- Carries and drives one wheel of a robot vacuum cleaner.
- Datum: the wheel-side face of the inner bush; positive away from the wheel.
- Two sintered bushes, bore 5.0, at 0 to 5 and 14.2 to 19.2. The arm's housing ends at 20.4.
- A plastic gear between them, bore 4.92, at 5.2 to 14, drives it.
- The plastic wheel hub grips with a 4.46 bore from -15.5 to -8.5, then widens to 4.96 at -3.7. Its end wall is 2 thick, with a 2.3 hole.
- The gear is fitted first; the inner bush then slides over the wheel end, and the hub goes on last.
- Worst load: 165 N across the axle at -11, the tyre's middle. Peak torque 0.4 N m.
- Damp dust and hair.
- 200,000 a year.

Stainless 303 cuts freely on a bar lathe and doesn't rust in damp dust. The axle is 35 mm long.

The running part is ground to 4.96 mm, which leaves 0.04 mm in the bushes. From the tyre to the middle of the inner bush is 13.5 mm, so the worst bending is 165 N × 13.5 mm on a section of 12 mm³, about 186 MPa. That is below the roughly 240 MPa at which even soft 303 yields.

The wheel end is necked to 4.5 mm over 12 mm. A knurl there bites into the hub, and because the neck is thinner, it passes the bush without scratching it. A second knurl holds the gear. Plastic presses can creep, so an M2 thread, 5 mm deep in the neck's end, takes a screw through the hub's end wall. Chamfers of 0.3 mm lead both ends in.

The part in build123d (millimetres):

```python
"""Axle. Knurled under its gear, and on its neck, which passes the bush and is pressed into the wheel.

The knurls aren't drawn: they run from z = 7 to 14.5 under the gear, and from z = -14.5 to -7.5 on the neck.
The brief's datum, the wheel-side face of the inner bush, lies at z = 1; z also points away from the wheel.
"""

from build123d import *

AXLE_FIT = 0.04
AXLE_NECK = (4.5, 12)
AXLE_D, AXLE_SPAN, AXLE_SCREW, AXLE_TAP = 5, (-14.5, 20.5), 2, 5


def rod(at, d, z0, z1):
    return Solid.make_cylinder(d / 2, abs(z1 - z0), Plane((at[0], at[1], min(z0, z1))))


def join(*solids):
    add(list(solids))


def cut(*solids):
    add(list(solids), mode=Mode.SUBTRACT)


ORIGIN = (0, 0)

(start, end), (neck, length) = AXLE_SPAN, AXLE_NECK
with BuildPart() as axle:
    join(rod(ORIGIN, AXLE_D - AXLE_FIT, start + length, end), rod(ORIGIN, neck, start, start + length))
    rims = axle.edges().filter_by(GeomType.CIRCLE).group_by(Axis.Z)
    chamfer(rims[0] + rims[-1], 0.3)
    cut(rod(ORIGIN, AXLE_SCREW, start, start + AXLE_TAP), rod(ORIGIN, 1.6, start, start + AXLE_TAP + 2))

result = axle.part
```
